A slide of a measuring machine is pulled by an open length of toothed belt, and this clamp joins the belt's two ends and ties them to the slide. The belt is HTD with 5 mm pitch, 15 mm wide and 2 mm thick without its teeth, and runs with its near edge 3.5 mm from a flat wall; a guard stands 25 mm from the same wall. On the belt's back, 11.5 mm from its toothed side, lies a 2 mm link plate with two M5 × 12 screws 35 mm apart, level with the belt's middle. The pull peaks at 450 N in either direction. The fitter must be able to put the belt in after both pulleys are in place. Three go into each machine, 180 a year.

The teeth should carry the pull, since friction alone would let the belt creep. They also hold the belt's pretension. This must be about as high as the peak pull, or the short side of the belt would fall slack when the slide is driven away from a driving pulley close by. Pulled the other way, that side's end holds up to 450 + 450 = 900 N. A block 90 long has 18 grooves at 5 mm pitch, so each end lies in nine and a tooth takes 900 / 9 = 100 N. Over a root of about 3 × 15 that is 2.2 MPa of shear, which the belt's rubber bears.

The grooves are cheap to make in a milled block of 6061: 3.2 mm holes are drilled through it, and a 2 mm slit then opens them on one side. The slit is open toward the wall and at both ends, so the belt goes in edgewise with the pulleys in place. It stops at 18.5, where the belt's far edge rests.

The link's screws also do the clamping. After 2 mm of plate and 9.5 of thread their tips stand 0.5 into the belt's back and hold the teeth in their grooves.

The block lies between 2 and 22 from the wall, which leaves 2 mm to the wall and 3 to the guard.

The model, in CadQuery:

```python
"""Belt clamp. Each end of the belt goes edgewise into the slit, with nine teeth in the grooves; the tip of a link's screw bites 0.5 into its back."""

import cadquery as cq

SIDES = (-1, 1)

PITCH = {2: 0.4, 3: 0.5, 4: 0.7, 5: 0.8, 6: 1, 8: 1.25, 10: 1.5, 24: 3}
BELT_PITCH = 5
GROOVE_5M = (3.2, 2.2)
BELT_W = 15
BELT_T = 2
BELT_OFF = 3.5
JAW_TEETH, JAW_Y, JAW_Z = 18, (-6, 11.5), (2, 22)  # the belt clamp: y = 0 on the belt's toothed side
JAW_L = JAW_TEETH * BELT_PITCH
JAW_SCREW_D = 5
JAW_SCREWS = [(s * 3.5 * BELT_PITCH, BELT_OFF + BELT_W / 2) for s in SIDES]

jaw_t = JAW_Y[1] - JAW_Y[0]
jaw_h = JAW_Z[1] - JAW_Z[0]

clamp = (
    cq.Workplane("XY", origin=(0, JAW_Y[0], JAW_Z[0]))
    .box(JAW_L, jaw_t, jaw_h, centered=(True, False, False))
    .edges("|Y")
    .fillet(1)
)

slit = cq.Workplane("XY").box(JAW_L, BELT_T, BELT_OFF + BELT_W, centered=(True, False, False))

grooves = (
    cq.Workplane("XY", origin=(0, GROOVE_5M[0] / 2 - GROOVE_5M[1], JAW_Z[0]))
    .rarray(BELT_PITCH, 1, JAW_TEETH, 1)
    .circle(GROOVE_5M[0] / 2)
    .extrude(jaw_h)
)

# Tapped holes for screws, through the back jaw; the tap drill goes on through the front one.
back = cq.Workplane("XZ", origin=(0, JAW_Y[1], 0)).pushPoints(JAW_SCREWS)
threads = back.circle(JAW_SCREW_D / 2).extrude(JAW_Y[1] - BELT_T)
drills = back.circle((JAW_SCREW_D - PITCH[JAW_SCREW_D]) / 2).extrude(jaw_t)

result = clamp.cut(slit).cut(grooves).cut(threads).cut(drills)
```
